- 240,000 a year, for the feet of a small walking robot for toddlers. The pin crosses a hollow plastic foot and carries the lower end of a link that keeps the sole level.
- Datum: the foot's middle plane. The foot is 34 mm wide over its outside at the height of the pin's axis, and narrows upward to 32.7 mm at 1.7 mm above it, with 1.8 mm walls. The pin may not stand out, as the leg's shell moves past on both sides.
- The link is 3.2 mm thick, sits about 1 mm off the middle, and swings 10 degrees each way on the pin. Its eye is 6.4 mm across outside.
- The holes in foot and link will be made to suit the pin.
- The pin goes in from one side by hand press, through the near wall, the link and the far wall, and must then stay in the foot.
- Load: 130 N from the link when a child pulls the foot.

The link loads this pin near the middle of a 32 mm span, so bending sizes it: 130 x 32 / 4 = 1,040 N mm. At 4 mm thick that is 166 MPa, easy for drawn mild steel. At 3 mm it would be 392 MPa, about where such wire begins to bend for good. Going thicker would eat into the link's eye, which keeps 1.15 mm of wall round a running hole of 4.1 mm.

A length of 32.5 mm reaches about 1 mm into each wall and leaves each end 0.75 mm below the foot's surface at the pin's axis. The foot narrows upward, and that sets the length: the upper edge of each end face, 1.7 mm above the axis, lies 32.7 / 2 - 32.5 / 2 = 0.1 mm below the surface. At 33 mm it would stand out by 33 / 2 - 32.7 / 2 = 0.15 mm.

The shape is a plain rod cut from wire on the heading machine, with both ends pointed by 0.3 mm so that it finds the holes. Only the end that enters last is knurled. The smooth length passes the near wall and the link without scoring them, and the knurls then bite into the near wall. No head, clip or glue is needed.

The model, in OpenSCAD:

```openscad
// Link pin. Knurled at the end that enters the foot last.

$fn = 96;

LINK_PIN = 4;
LINK_PIN_L = 32.5;  // the foot narrows upward: at 33 the ends' upper edges would stand out

SHAFT_POINT = 0.3;  // knurls stand 0.1 above their seat and are drawn plain

// The profile of a piece of wire that is pointed at both ends.
function rod(d, length) =
    let (r = d / 2, end = length / 2)
    [
        [0, -end],
        [r - SHAFT_POINT, -end],
        [r, SHAFT_POINT - end],
        [r, end - SHAFT_POINT],
        [r - SHAFT_POINT, end],
        [0, end]
    ];

module revolved(profile) {
    rotate_extrude()
        polygon(profile);
}

revolved(rod(LINK_PIN, LINK_PIN_L));
```
